- The pivot at a robot's elbow. Datum: the arm's middle plane.
- Two upper arm plates, 3 mm thick, hold it. Their inner faces are 24.5 mm each side of the datum, with 6.00 mm holes.
- Between them turn three ball bearings with 6 mm bores. The outer two are centred 21.4 mm from the datum.
- Loose sleeves with 6.1 mm bores fill the gaps.
- During assembly the pin stands in one plate and every link is slid over it from the free end.
- The arm must be able to be opened again for service.
- Largest working load: 130 N at one outer bearing.
- One per robot, 400 a year.

Everything slides over the free end, so the pin can have no head or collar there. I turn a plain bar of 303 stainless to 5.98 mm, which slides through the bearings and plates.

Retaining rings outside the plates hold it, and they come off for service. The 0.8 mm grooves start 27.65 mm from the middle, 0.15 mm outside each plate, to allow for variation in sheet thickness. Beyond each groove 1.2 mm of pin remains to back the ring, so the pin is 59.3 mm long. Both ends are chamfered 0.3 mm to lead the bearings on.

The load acts close to a plate: from 21.4 mm to the plate's middle at 26 mm is 4.6 mm. Bending is at most 130 × 4.6 = 600 N mm, or 28 MPa. The grooves lie outside the plates, where there is no bending.

The model, in build123d:

```python
"""Elbow pin."""

from build123d import *

lead_in = 0.3
slip = 0.02  # comes off the shaft of a sliding fit
pin_d = 6
groove_d = 5.7
groove_w = 0.8
pin_nose = 1.2
sheet_play = 0.15
plate_t = 3
upper_x = 24.5
upper_out = upper_x + plate_t


def turned(profile):
    """Revolves a half section of (diameter, z) about z."""
    with BuildSketch(Plane.XZ) as section:
        with BuildLine():
            Polyline(*[(d / 2, z) for d, z in profile], close=True)
        make_face()
    revolve(section.sketch, Axis.Z)


def grooved_end(z):
    d, end = pin_d - slip, z + groove_w + pin_nose
    return [(d, z), (groove_d, z), (groove_d, z + groove_w), (d, z + groove_w), (d, end - lead_in), (d - 2 * lead_in, end), (0, end)]


elbow_groove = upper_out + sheet_play
groove = elbow_groove

with BuildPart() as pin:
    turned([(a, -z) for a, z in reversed(grooved_end(groove))] + grooved_end(groove))

result = pin.part
```
